Design the rear wall of a 12 kV busbar compartment. Behind it, a shaft leads arc gases from the cable compartment to the roof. Measure from the cabinet's middle (x), frame front (y) and floor (z).

- Front face at y 1335, against the busbar floor's upstand, which has 5 mm holes at z 1284, x ±105 and ±315
- Side sheets at x ±398, each with four 5 mm holes at y 1355, evenly spaced from z 1320 to 2160
- Roof underside at z 2248; the roof's side lips hang to z 2215
- The shaft's roof opening, y 1339 to 1434, must stay clear. Its flap needs three M6 threads at x 0 and ±280, y 1317
- Fitters join the busbars from behind: joints from x −210 to 250, z 1540 to 2060. A bolted hatch closes the access
- Live bolt heads reach y 1211; 120 mm of air required
- Arc pressure up to 1.5 kPa from the front, 4.5 kPa from the shaft
- 300 per year

This wall separates two compartments, carries one edge of a roof flap and must let a fitter reach every busbar joint. I make it from one 2 mm sheet of galvanised DX51D, laser-cut and folded.

The access opening is 600 × 720 mm, from z 1380 to 2100, which leaves at least 40 mm round the outermost joints. The wall's front face is 1335 − 1211 = 124 mm from the nearest live bolt head.

The top lip is folded forward. Turned rearward, its 35 mm would cover about a third of the 95 mm deep gas opening. Forward, it lies under the roof just where the flap's three bolts come down.

The side flanges point to the rear and stop at z 2210, 5 mm below the roof's side lips. Each has four rivet holes, and four more along the foot meet the busbar floor.

Nine 8.7 mm holes take pressed-in M6 nuts, six for the hatch and three for the flap, since neither set can be held with a spanner from the far side.

The part in FreeCAD (millimetres):

```python
"""Busbar back. Behind it the cable compartment vents to the roof.

The origin is the middle of the wall's lower edge, on its front face: x 0, y 1335, z 1268 in the cabinet.
"""

import FreeCAD as App
import Part
from FreeCAD import Vector
from math import sqrt

RIGHT = Vector(1, 0, 0)
LEFT = Vector(-1, 0, 0)
REAR = Vector(0, 1, 0)
FRONT = Vector(0, -1, 0)
UP = Vector(0, 0, 1)
WIDTH = 800
T = 2
BEND = 2 * T
HALF = WIDTH / 2
INNER = HALF - T
FLAT = INNER - BEND  # where the side flanges of a full-width pan begin
LIP, LIP_HOLE = 35, 20  # a riveted flange, and its row of holes
ROOF_Z = 2250
SEAM_Z = (LIP + 10, ROOF_Z - LIP - 5)
LAP = 32
BUS_BACK_Y = 1335
BUS_BACK_Z = 1268
BUS_HATCH = ((-300, 300), (1380, 2100))
VENTS = {"truck": (320, (592, 772)), "busbar": (320, (897, 1285)), "cable": (360, (1339, 1434))}  # roof openings: half width, and span along y
FLAP_BOLT = 22
CLINCH = {5: (6.4, 8.7, 2), 6: (8.7, 11, 4)}  # shank, body, height
RIVET_HOLE = 5


def spread(first, last, count):
    return [first + (last - first) * k / (count - 1) for k in range(count)]


def row(way, xs, y, zs):
    """Places at every combination of the x and z given, each with the way it points."""
    return [(Vector(x, y, z), way) for x in xs for z in zs]


def both(way, x, y, zs):
    """A row on the right, then its mirror image on the left."""
    return row(way, [x], y, zs) + row(Vector(-way.x, way.y, way.z), [-x], y, zs)


BUS_BACK_AT = Vector(0, BUS_BACK_Y, BUS_BACK_Z)
BUS_BACK_RIVETS = both(RIGHT, HALF, BUS_BACK_Y + LIP_HOLE, spread(1320, 2160, 4))
ACROSS = spread(-315, 315, 4)  # fasteners of a cross seam, between the phases
BUS_FLOOR_RIVETS = row(REAR, ACROSS, BUS_BACK_Y + T, [BUS_BACK_Z + 16])
BUS_HATCH_BOLTS = both(REAR, BUS_HATCH[0][1] + LAP / 2, BUS_BACK_Y + 2 * T, spread(*BUS_HATCH[1], 3))
FLAP_X = (-280, 0, 280)
FLAP_ROWS = {name: row(UP, FLAP_X, span[0] - FLAP_BOLT, [ROOF_Z + T]) for name, (_, span) in VENTS.items()}  # bolts of the roof flaps; only the cable flap's go into this wall


def flange(edge, way, corner, along):
    """Folds a flange toward way on the edge that faces edge; corner is where its outer faces would meet."""

    def at(u, v):
        return corner + edge * u + way * v

    def bend(r):
        k = r / sqrt(2)
        return Part.Arc(at(-BEND, BEND - r), at(-BEND + k, BEND - k), at(-BEND + r, BEND)).toShape()

    section = [
        bend(BEND),
        Part.makeLine(at(0, BEND), at(0, LIP)),
        Part.makeLine(at(0, LIP), at(-T, LIP)),
        Part.makeLine(at(-T, LIP), at(-T, BEND)),
        bend(BEND - T),
        Part.makeLine(at(-BEND, T), at(-BEND, 0)),
    ]
    return Part.Face(Part.Wire(section)).extrude(along)


def drill(places, d, at, depth=9):
    """Holes under fasteners at these places, in a piece that stands at at."""
    return [Part.makeCylinder(d / 2, depth, point - at - way * depth, way) for point, way in places]


top = ROOF_Z - T - BUS_BACK_Z
back = Part.makeBox(2 * FLAT, T, top - BEND, Vector(-FLAT, 0, 0))
flanges = [flange(edge, REAR, edge * INNER, UP * (SEAM_Z[1] - BUS_BACK_Z)) for edge in (LEFT, RIGHT)]
flanges.append(flange(UP, FRONT, Vector(-FLAT, T, top), RIGHT * (2 * FLAT)))
back = back.fuse(flanges).removeSplitter()

(x0, x1), (z0, z1) = BUS_HATCH
hatch = Part.makeBox(x1 - x0, 3 * T, z1 - z0, Vector(x0, -T, z0 - BUS_BACK_Z))
hatch = hatch.makeFillet(10, [e for e in hatch.Edges if abs(e.Length - 3 * T) < 0.001])

holes = drill(BUS_BACK_RIVETS + BUS_FLOOR_RIVETS, RIVET_HOLE, BUS_BACK_AT)
holes += drill(BUS_HATCH_BOLTS + FLAP_ROWS["cable"], CLINCH[6][0], BUS_BACK_AT)

result = back.cut([hatch] + holes)
Part.show(result)
```
